This shaft brings the motor's torque, 8.6 Nm at peak and 1,140 rpm, into a planetary stage in a robot joint. Heights are from its rear end. From 0 to 9 it sits in the rotor's aluminium hub, whose bore is 10.3 and can be broached to any form up to 11.4. From 9.65 to 19.35 it drives four planets of 36 teeth, module 0.6, 20°, shifted by -0.3, at 16.2 between centres. From 20.5 to 25.5 lies a ball bearing of 8 bore. A 4.5 mm sensor shaft runs right through the middle at another speed and mustn't be touched. It runs in grease; 500 a year.

Eighteen teeth give the required centre distance with 36 on the planets, and the +0.3 shift matches theirs. The tips are 12.36 across.

The same teeth also serve as the drive to the rotor. The hob runs on to the rear end, where the blank is turned down to 11.42, and these topped teeth are pressed into the broached hub. That saves a key and a second cutting operation.

The bore is 5.0, which leaves the sensor shaft 0.25 a side. Under the roots, 9.66 across, 2.3 of wall remains. Twisting there is 16 × 8,600 × 9.66 / (π × (9.66⁴ - 5⁴)) = 52 MPa.

In front, a 9.4 collar stops against the bearing. It is smaller than the roots, so the hob runs out freely. The bearing seat is 7.99, for a sliding fit.

16MnCr5 takes a thin case of 0.12 and keeps its core tough. Bore and seats are ground after hardening.

CAD program (CadQuery, mm):

```python
"""Sun shaft. Its rear end lies at Z = 19.5 and its front points up, so each level here is 19.5 more than the height from the rear end."""

import math
import cadquery as cq

EDGE, LEAD_IN = 0.3, 0.5
PRESS = 0.02
SHAFT_PLAY = 0.01
MODULE, PRESSURE_ANGLE, SHIFT, BACKLASH = 0.6, 20, 0.3, 0.03
SUN_TEETH = 18
SUN_TIP_R = MODULE * (SUN_TEETH / 2 + 1 + SHIFT)
TOOTH_DEPTH = 2.25 * MODULE
Z_GEARS = 28.5
PILOT_ID = 8
Z_PILOT = 40
SPLINE_D = 11.4
SUN_BORE_D, SUN_COLLAR_D = 5, 9.4  # the bore is ground, and slides on a mandrel while the rotor goes in
Z_SUN, Z_SUN_TEETH, Z_SUN_TOP = 19.5, 39.3, 44.6


def polar(radius, angle):
    return radius * math.cos(math.radians(angle)), radius * math.sin(math.radians(angle))


def corner_points(section, k):
    """Corner k of a section (radius, level, chamfer): one point, or both ends of its chamfer."""
    r, z, *cut = section[k % len(section)]
    if not cut:
        return [(r, z)]
    neighbours = section[(k - 1) % len(section)], section[(k + 1) % len(section)]
    shares = [cut[0] / math.dist((r, z), n[:2]) for n in neighbours]
    return [(r + (n[0] - r) * f, z + (n[1] - z) * f) for n, f in zip(neighbours, shares)]


def half_section(section):
    points = [p for k in range(len(section)) for p in corner_points(section, k)]
    return cq.Workplane("XZ").polyline(points).close()


def flank(teeth, shift, thinning, inner_r, outer_r):
    """One involute flank from inner_r to outer_r, as (radius, angle from the tooth's middle)."""
    alpha, pitch_r = math.radians(PRESSURE_ANGLE), MODULE * teeth / 2
    base_r = pitch_r * math.cos(alpha)
    thick = MODULE * (math.pi / 2 + 2 * shift * math.tan(alpha)) - thinning
    at_base, first = thick / 2 / pitch_r + math.tan(alpha) - alpha, max(base_r, inner_r)
    radii = [first + (outer_r - first) * (k / 4) ** 1.3 for k in range(5)]
    return [(r, math.degrees(at_base - math.tan(math.acos(base_r / r)) + math.acos(base_r / r))) for r in radii]


def gear_outline(workplane, teeth, shift, thinning, outer_r):
    """Draw the closed outline of a gear on the workplane, tooth by tooth."""
    # The hob leaves a small radius at the roots
    inner_r, step = outer_r - TOOTH_DEPTH, 360 / teeth
    (foot_r, foot), (mid_r, mid), (tip_r, tip) = flank(teeth, shift, thinning, inner_r, outer_r)[::2]
    outline = workplane.moveTo(*polar(inner_r, -foot))
    for k in range(teeth):
        a = k * step
        outline = (
            outline.lineTo(*polar(foot_r, a - foot))
            .threePointArc(polar(mid_r, a - mid), polar(tip_r, a - tip))
            .threePointArc(polar(tip_r, a), polar(tip_r, a + tip))
            .threePointArc(polar(mid_r, a + mid), polar(foot_r, a + foot))
            .lineTo(*polar(inner_r, a + foot))
            .threePointArc(polar(inner_r, a + step / 2), polar(inner_r, a + step - foot))
        )
    return outline.close()


SUN_SECTION = [
    (SUN_BORE_D / 2, Z_SUN, EDGE), ((SPLINE_D + PRESS) / 2, Z_SUN, LEAD_IN), ((SPLINE_D + PRESS) / 2, Z_GEARS), (SUN_TIP_R, Z_GEARS),
    (SUN_TIP_R, Z_SUN_TEETH, EDGE), (SUN_COLLAR_D / 2, Z_SUN_TEETH), (SUN_COLLAR_D / 2, Z_PILOT), ((PILOT_ID - SHAFT_PLAY) / 2, Z_PILOT),
    ((PILOT_ID - SHAFT_PLAY) / 2, Z_SUN_TOP, LEAD_IN), (SUN_BORE_D / 2, Z_SUN_TOP, EDGE)]

blank = half_section(SUN_SECTION).revolve(360, (0, 0, 0), (0, 1, 0))
ring = cq.Workplane("XY", origin=(0, 0, Z_SUN)).circle(SUN_TIP_R + MODULE)
tooth_gaps = gear_outline(ring, SUN_TEETH, SHIFT, BACKLASH, SUN_TIP_R).extrude(Z_SUN_TEETH - Z_SUN)

result = blank.cut(tooth_gaps)
```
